A mower's cutting deck is raised by a cross shaft, a 30 mm tube that rocks through 55 degrees. You are designing the lever at each end of it: one shape for both ends, 600 a year.

From the tube's axis, with the deck up:
- the deck's hanger pivots 110 mm straight forward, on the inner face;
- an actuator or a tie rod pivots 85 mm away, 62.5 degrees below forward, on the outer face;
- a height pointer is held by two M6 screws at 34 and 52 mm, in a direction 170 degrees from forward, measured over the top.

Both pivots are shoulder bolts with a 10 mm spigot. They reach 24 mm past the shoulder, and each needs a lock nut 11.4 mm high. The actuator can push 4,000 N at its peak, 14 mm to the side of the lever's middle.

Three directions from one axis make a flat plate the natural form: laser-cut from 10 mm S355, with two arms and a short tongue for the pointer. With the lock nut it uses 21.4 of the bolt's 24 mm.

The actuator's arm tapers from a 25 mm radius round the tube to 17 mm at the pivot. Where it leaves the tube it is about 47 mm wide, and 4,000 N × 70 mm bends it with 75 N/mm². The sideways offset adds a twist of 56 N m, roughly 40 N/mm² in shear. Together that is about 105, under a third of what S355 bears, which leaves room for knocks on the deck.

The pivot holes are 10.3 mm, close on the spigots, so the threads carry no shear. The tube's hole is 30.3 mm for welding in a jig. The pointer's holes are tapped, since the plate is thick enough to do without nuts.

CAD program (CadQuery, mm):

```python
"""Front crank."""

from math import acos, atan2, cos, degrees, dist, radians, sin
import cadquery as cq


def polar(centre, radius, angle):
    return (centre[0] + radius * cos(radians(angle)), centre[1] + radius * sin(radians(angle)))


def heading(a, b):
    return degrees(atan2(b[1] - a[1], b[0] - a[0]))


CUT_PLAY = 0.3  # of a laser-cut hole on what is set into it
POINTER_ANGLE = 170
SWING = 55
ROCK_D = 30
CRANK_R = 85
CRANK_T = 10
HANGER_ARM = 110
PIVOT_M = 10
PIVOT_HOLE = PIVOT_M + CUT_PLAY
POINTER_SCREWS = (34, 52)
POINTER_TAPS = [polar((0, 0), r, POINTER_ANGLE) for r in POINTER_SCREWS]

tube = ROCK_D
boss = 25
ends = [(HANGER_ARM, 0), polar((0, 0), CRANK_R, SWING / 2 - 90)]
d = PIVOT_HOLE
t = CRANK_T
screws = POINTER_TAPS


def arm(end, r):
    """A tapered arm from the boss to a round end of radius r."""
    centre = (0, 0)
    along = heading(centre, end)
    normal = degrees(acos((boss - r) / dist(centre, end)))
    return (
        cq.Workplane("XY")
        .moveTo(*polar(centre, boss, along + normal))
        .threePointArc(polar(centre, boss, along + 180), polar(centre, boss, along - normal))
        .lineTo(*polar(end, r, along - normal))
        .threePointArc(polar(end, r, along), polar(end, r, along + normal))
        .close()
        .extrude(t)
    )


result = (
    arm(ends[0], 17)
    .union(arm(ends[1], 17))
    .union(arm(screws[-1], 11))
    .faces(">Z")
    .workplane(origin=(0, 0, 0))
    .pushPoints(screws)
    .hole(6)
    .pushPoints([(0, 0)])
    .hole(tube + CUT_PLAY)
    .pushPoints(ends)
    .hole(d)
)
```
